Where a robot's leads leave the cargo box for the electronics below, the opening has to be closed against spilt drink. On a slope the drink can cover it.

- Seat: 66 × 18 mm with round ends, 4 mm deep, in a rigid plastic rim. A ledge 2 mm wide runs round its bottom.
- Eight leads, 4 mm in diameter, stand upright on the long centreline at 7 mm pitch, four each side of the middle.
- The leads arrive with 6.5 mm plugs already fitted.
- It must grip the leads without clamps and come out by hand for repairs.
- Indoor and outdoor temperatures, food and cleaning water.
- 50 a year.

The seal has to press both outward on its seat and inward on eight leads, so it is soft: silicone sheet of 40 Shore A. A flat shape can be cut by laser, and 50 a year need no rubber mould.

The sheet is 4 mm thick and fills the seat to its top. The outline is 67 × 19 mm, half a millimetre over the seat all round. That squeeze keeps it in place and seals the edge, and the ledge below stops it from being pushed through.

Each hole is 3.5 mm for a 4 mm lead, so the rubber grips without a clamp. At 7 mm pitch there are 3.5 mm of rubber between the holes.

The plugs are too big for the holes. The leads therefore go in sideways, through slits made with a knife at assembly and wetted with sealant. Those slits are the likeliest place for a leak and need a water test.

CAD program (CadQuery, mm):

```python
"""Rear bung. Fills the rim's seat and squeezes the leads, which go in through knife slits wetted with sealant."""

import cadquery as cq

DECK_SLOT, DECK_SLOT_AT = (66, 18), (36.5, 255)  # the seat's length and width, and where its middle lies in the robot
SLOT_LEADS, LATCH_LEADS = (26, 33, 40, 47, 54, 61), (12, 19)  # the eight leads, measured across the robot like the seat's 36.5
BUNG_T = 4
BUNG_OVER = 1
LEAD_GRIP = 3.5

result = (
    cq.Workplane("XY")
    .slot2D(DECK_SLOT[0] + BUNG_OVER, DECK_SLOT[1] + BUNG_OVER)
    .extrude(BUNG_T)
    .faces(">Z")
    .workplane(origin=(0, 0, BUNG_T))
    .pushPoints([(x - DECK_SLOT_AT[0], 0) for x in LATCH_LEADS + SLOT_LEADS])
    .hole(LEAD_GRIP)
)
```
